Two batteries slide forward into the back of a walking exoskeleton, one each side, and rest on this part. Positions are behind the spine plate's rear face, and sideways from the middle.
- Each battery: 1.1 kg, doubled at heel strike. It covers 0 to 73 behind and 65 to 155 sideways.
- Under each is a rib, 5 mm wide and 2.8 deep, at 132; its front end stops at 16 behind.
- A latch bolt, 12 mm wide, drops in at 29 behind, between 145 and 154 sideways.
- Support: two posts of the hip beam, at 63 to 79, each with M4 threads at 72, 8 and 24 behind.
- The spine's two ribs pass at 56 to 62, 12 deep.
- Four cable grommets for 16 mm holes: 56 behind, at 16 and 44 each side.
- One per machine, 20 a year.

Everything this part does can be cut into a flat sheet, so it is laser-cut from 3.04 mm 7075. The sheet is just thicker than the battery's rib is deep, so the rib runs in a slot without touching anything below.

Each slot is 5.5 mm wide and opens to a mouth of about 13 mm at the rear edge, so the battery finds its way by feel. A notch in the side edge, 12.4 mm wide, catches the latch bolt. The front edge has notches for the spine's ribs.

The batteries slide over the fixing screws, so these are countersunk: the heads take 2.3 of the 3.04 mm.

Outside each post a window saves weight and leaves 25.5 mm of sheet. A battery at heel strike puts 22 N about 28 mm beyond the window's inner edge: 0.6 N m on 39 mm³, or 16 MPa. That is low, so the window costs nothing that matters.

CAD program (CadQuery, mm):

```python
"""Floor plate. x points forward, y to the left and z up; the spine plate's rear face is at x = -134, and the batteries rest on the top face at z = 129."""

import cadquery as cq

PLATE = 3.04
CLEARANCE = {3: 3.4, 4: 4.5, 5: 5.5, 6: 6.6}
BACK_X, SPINE_T = -134, 8
CASE_REAR = -207
CASE_Y = 155
CASE_Z = (132, 478)
CASE_CHAMFER = 18
CAP_LIP = 3
FLOOR_TOP = CASE_Z[0] - CAP_LIP
GUIDE_Y = 132
GUIDE_W = 5
GUIDE_X = (-198, -150)
LATCH_X = -163
LATCH_BOLT = (6, 45)
LATCH_Y = (144.85, 153.85)
BEAM_PAD_Y = 71
FLOOR_SCREWS = [(x, y * (BEAM_PAD_Y + 1)) for x in (-158, -142) for y in (-1, 1)]
RIB_Y = (56, 62)
RIB_DEEP = 12


def outline(*corners):
    """A sketch through corners (x, y) or (x, y, radius)."""
    points = [c[:2] for c in corners]
    sk = cq.Sketch().polygon(points + points[:1])
    for c in corners:
        if len(c) > 2:
            sk = sk.vertices(cq.selectors.NearestToPointSelector((c[0], c[1], 0))).fillet(c[2]).reset()
    return sk


def panels(x0, x1, y0, y1, r):
    """A pair of round-cornered cutters, one on each side."""
    x, y = (x0 + x1) / 2, (y0 + y1) / 2
    return (
        cq.Workplane("XY", origin=(0, 0, FLOOR_TOP - PLATE - 1))
        .pushPoints([(x, -y), (x, y)])
        .rect(x1 - x0, y1 - y0)
        .extrude(PLATE + 2)
        .edges("|Z")
        .fillet(r)
    )


FRONT_X = BACK_X + SPINE_T
BAY_EXITS = [(-190, y) for y in (-44, -16, 16, 44)]
EXIT_D = 16
SCREW = 4
SCREW_RIM = 2.24 * SCREW + 0.1


def deck_outline():
    """The plate's edge, with a slot for each battery's rib and a notch for each latch bolt."""
    edge, rear, bolt, guide = CASE_Y + 1.5, CASE_REAR - 1.5, LATCH_BOLT[0] + 0.1, GUIDE_W / 2 + 0.25
    half = [
        (BACK_X, edge, 4),
        (LATCH_X + bolt + 0.2, edge),
        (LATCH_X + bolt + 0.2, LATCH_Y[0] - 0.5, 0.4),
        (LATCH_X - bolt, LATCH_Y[0] - 0.5, 0.4),
        (LATCH_X - bolt, edge),
        (CASE_REAR + CASE_CHAMFER - 0.6, edge, 4),
        (CASE_REAR + 2, GUIDE_Y + 7, 1),
        (CASE_REAR + 6, GUIDE_Y + guide, 3),
        (GUIDE_X[1] + 0.5, GUIDE_Y + guide, 2),
        (GUIDE_X[1] + 0.5, GUIDE_Y - guide, 2),
        (CASE_REAR + 4, GUIDE_Y - guide, 3),
        (rear, GUIDE_Y - 6, 1),
    ]
    return outline(*half, *[(x, -y, *r) for x, y, *r in half[::-1]])


result = (
    cq.Workplane("XY", origin=(0, 0, FLOOR_TOP - PLATE))
    .placeSketch(deck_outline())
    .extrude(PLATE)
    .cut(panels(-199, -150, 82, 121, 8))
    .cut(panels(BACK_X - RIB_DEEP - 0.5, FRONT_X, RIB_Y[0] - 0.5, RIB_Y[1] + 0.5, 0.5))  # the spine's ribs pass here
    .faces(">Z")
    .workplane(origin=(0, 0, FLOOR_TOP))
    .pushPoints(BAY_EXITS)
    .hole(EXIT_D)
    .faces(">Z")
    .workplane(origin=(0, 0, FLOOR_TOP))
    .pushPoints(FLOOR_SCREWS)
    .cskHole(CLEARANCE[SCREW], SCREW_RIM, 90)
)
```
